We need a lid for the encoder chamber of a servo motor, 8,000 a year. Datum: the housing's flat rear face and the shaft axis; y up, heights outward, mm.

- The chamber has an 84.4 mm bore, 4 deep, widened to 88.2 for the first 1.15. An O-ring of 1.5 mm cord and 83 mm bore lies in that step and must travel with the lid.
- An encoder 50 mm across stands 1.5 out of the face.
- Thread-forming screws of 3.5 mm go in at (±30.7, 36) and (±41.4, −24.4).
- The housing's rear face is a cross: head 70.2 wide up to y 48.2, side lobes 95.2 wide from y 19.8 to −31.2, foot 42 wide down to −48.3. The slants between them end on a 93 mm circle. The lid must not overhang it.
- Dust must stay out.

One sheet can centre, seal and clear the encoder if it is drawn, so I press the cover from 1.52 mm 3003-H14, which forms easily.

A ring channel 3.3 mm deep is the main feature. Its outer wall is a pilot 84.04 mm across, which centres the lid in the 84.4 mm bore and stops 0.7 mm short of the bore's floor. The 83 mm O-ring stretches onto this pilot and stays there. The flat rim then squeezes its 1.5 mm cord into the 1.15 mm step.

Inside the channel the sheet rises to a dome. Its underside, with a shallow eight-sided panel pressed in, clears the encoder by 1.7 mm. Dome and channel also stiffen the thin sheet.

The outline follows the housing's cross about 0.5 mm inside its edge, and 2.2 mm at the top, so that casting and trimming errors don't make an overhang. Four 3.9 mm holes take the screws.

CAD program (CadQuery, mm):

```python
"""Cover."""

import math
import cadquery as cq

COVER_T = 1.52
CORNER_R, HEAD_HALF, HEAD_TOP, FOOT_HALF, FOOT_BOTTOM = 46, 34.6, 46, 20.5, -47.8
LOBE_HALF, LOBE_TOP, LOBE_BOTTOM, LOBE_CORNER = 47.1, 19.3, -30.7, 7
COVER_SCREWS = [(i * x, y) for x, y in ((30.7, 36), (41.4, -24.4)) for i in (1, -1)]
COVER_HOLE = 3.9
CHANNEL_R, CHANNEL_DEPTH, DOME_FOOT_R, DOME_KNEE_R, DOME_H = 40.5, 3.3, 36.5, 29.5, 3.6
PANEL_AF, PANEL_DEPTH = 45, 0.4


def outline(points, plane="XY", z=0):
    """A closed wire through points (x, y) or (x, y, corner radius)."""
    wire = cq.Workplane(plane, origin=(0, 0, z))
    neighbours = zip([points[-1], *points[:-1]], points, [*points[1:], points[0]])
    for i, (before, point, after) in enumerate(neighbours):
        corner = cq.Vector(*point[:2])
        start = corner
        if len(point) > 2:
            radius = point[2]
            back = (cq.Vector(*before[:2]) - corner).normalized()
            ahead = (cq.Vector(*after[:2]) - corner).normalized()
            half = back.getAngle(ahead) / 2
            start = corner + back * (radius / math.tan(half))
            end = corner + ahead * (radius / math.tan(half))
            middle = corner + (back + ahead).normalized() * (radius / math.sin(half) - radius)
        wire = wire.lineTo(start.x, start.y) if i else wire.moveTo(start.x, start.y)
        if len(point) > 2:
            wire = wire.threePointArc((middle.x, middle.y), (end.x, end.y))
    return wire.close()


def cross_outline():
    """The outline of cover and rear housing: a square head, two side lobes and a foot, joined by four straight slants whose ends lie on a circle."""
    chord = lambda v: math.sqrt(CORNER_R**2 - v * v)
    corners = [
        (HEAD_HALF, HEAD_TOP, 0.8),
        (HEAD_HALF, chord(HEAD_HALF), 3),
        (chord(LOBE_TOP), LOBE_TOP, 2),
        (LOBE_HALF, LOBE_TOP, 2.8),
        (LOBE_HALF, LOBE_BOTTOM, LOBE_CORNER),
        (chord(LOBE_BOTTOM), LOBE_BOTTOM, 3),
        (FOOT_HALF, -chord(FOOT_HALF), 3),
        (FOOT_HALF, FOOT_BOTTOM, 3.5),
    ]
    return outline(corners + [(-x, y, radius) for x, y, radius in corners[::-1]])


def cover_side(outer, reach):
    """One face of the pressed cover as (radius, z, corner radius), from the axis out to reach: crown, dome, channel and rim."""
    t = COVER_T
    crown, floor = t + DOME_H, t - CHANNEL_DEPTH
    if outer:
        return [(0, crown), (DOME_KNEE_R, crown, 12), (DOME_FOOT_R, floor, 1), (CHANNEL_R, floor, 0.8), (CHANNEL_R, t, 0.8 + t), (reach, t)]
    shift = t * math.tan(math.atan2(crown - floor, DOME_FOOT_R - DOME_KNEE_R) / 2)
    return [(0, crown - t), (DOME_KNEE_R - shift, crown - t, 12 - t), (DOME_FOOT_R - shift, floor - t, 1 + t), (CHANNEL_R + t, floor - t, 0.8 + t), (CHANNEL_R + t, 0, 0.8), (reach, 0)]


def octagon(apothem, corner, z):
    """An eight-sided wire with rounded corners at height z."""
    r = apothem / math.cos(math.pi / 8)
    angles = [math.radians(22.5 + 45 * i) for i in range(8)]
    return outline([(r * math.cos(a), r * math.sin(a), corner) for a in angles], z=z).val()


def cover_panel(z):
    """The eight-sided panel that is sunk into the crown, under a face at z."""
    inset = PANEL_DEPTH * math.tan(math.radians(65))
    top = octagon(PANEL_AF / 2, 5, z)
    bottom = octagon(PANEL_AF / 2 - inset, 5 - inset, z - PANEL_DEPTH)
    return cq.Workplane(obj=cq.Solid.makeLoft([bottom, top], True))


section = [*cover_side(True, 70), *cover_side(False, 70)[::-1]]

result = (
    outline(section, "XZ")
    .revolve(360, (0, 0), (0, 1))
    .intersect(cross_outline().extrude(10, both=True))
    .union(cover_panel(DOME_H))
    .cut(cover_panel(DOME_H + COVER_T))
    .cut(cq.Workplane("XY").pushPoints(COVER_SCREWS).circle(COVER_HOLE / 2).extrude(10, both=True))
)
```
